Behind the tank of a heated etch bath lies a well from which its pump draws, and round the tank runs an overflow trough. One upright wall has to close both at the rear.
Sizes in mm from the middle of the bath floor's top face:
- The floor is 216 wide and 10 thick. The well's side walls stand on it, 204 apart inside.
- The trough is 312 wide outside. Its floor's underside is at 175 and its walls end at 245.
- All these parts are PVDF and end in one plane, against this wall's front face.
- A further wall, 10 thick, stands on its top edge, set back 4 from that plane. The full bath, about 250 N, hangs by the walls round its top.
- Buffered hydrofluoric acid, 1.1 kg/L, at up to 85 °C; at worst it stands to the trough's brim.
- Two for each bench, 80 a year.

I close well and trough with a single plate, so no seam runs between them at the rear. It is routed from 10 mm PVDF sheet, which bears the hot acid and welds to the other walls.

The plate is T-shaped. The upper 70 mm is 312 mm wide and covers the trough; below, it narrows to the floor's 216 mm and reaches down over the floor's edge, 255 mm in all. A full rectangle would carry two useless wings of 48 × 185 mm in a costly plastic. The inner corners have 8 mm radii, so that they are no sharp notches.

The wall above is set back 4 mm, which leaves it 6 mm of seat on a 10 mm edge. On a 6 mm plate it would have 2 mm.

Filled to the brim, the acid presses with 0.245 × 1100 × 9.81 = 2640 Pa at the floor. Across the 204 mm well that gives 0.00264 × 204² / 8 / (10² / 6) = 0.8 MPa.

The model, in CadQuery:

```python
"""Bath back."""

import cadquery as cq

CORNER = 4
MOUTH, WALL, WEIR_T = (150, 169), 10, 6
TANK_X, TANK_Y, TANK_Z = 102, (-132, 82), (635, 860)
TROUGH, TROUGH_Z = (MOUTH[0] - 4, MOUTH[1] - 4), (820, 880)
TANK_XO, TANK_FRONT = TANK_X + WEIR_T, TANK_Y[0] - WEIR_T
BATH_FLOOR = ((-TANK_XO, TANK_XO), (TANK_FRONT, TROUGH[1]), (TANK_Z[0] - WALL, TANK_Z[0]))
BATH_BACK = ((-TROUGH[0] - WALL, TROUGH[0] + WALL), (TROUGH[1], TROUGH[1] + WALL), (BATH_FLOOR[2][0], TROUGH_Z[1]))
TROUGH_FRONT = (BATH_BACK[0], (-TROUGH[1] - WALL, -TROUGH[1]), (TROUGH_Z[0] - WALL, TROUGH_Z[1]))


def mid(ends):
    return (ends[0] + ends[1]) / 2


def size(ends):
    return ends[1] - ends[0]


def across(room):
    """The axis along which a board is thin."""
    return min((2, 1, 0), key=lambda k: size(room[k]))


def extent(room):
    return [ends for k, ends in enumerate(room) if k != across(room)]


def datum(room):
    """A sketch plane that takes the bench's sizes and leaves the board lying flat, its corner at the origin."""
    u, v = extent(room)
    return cq.Plane(origin=(-u[0], -v[0], 0), xDir=(1, 0, 0), normal=(0, 0, 1))


def span(plane, u, v):
    return cq.Workplane(plane).moveTo(mid(u), mid(v)).rect(size(u), size(v)).extrude(WALL)


def blend(body, plane, point, r):
    middle = plane.toWorldCoords((*point, WALL / 2)).toTuple()
    return body.edges(cq.selectors.NearestToPointSelector(middle)).fillet(r)


face = datum(BATH_BACK)
part = span(face, BATH_BACK[0], TROUGH_FRONT[2]).union(span(face, BATH_FLOOR[0], BATH_BACK[2]))
for x in BATH_FLOOR[0]:
    part = blend(part, face, (x, TROUGH_FRONT[2][0]), 2 * CORNER)

result = part
```
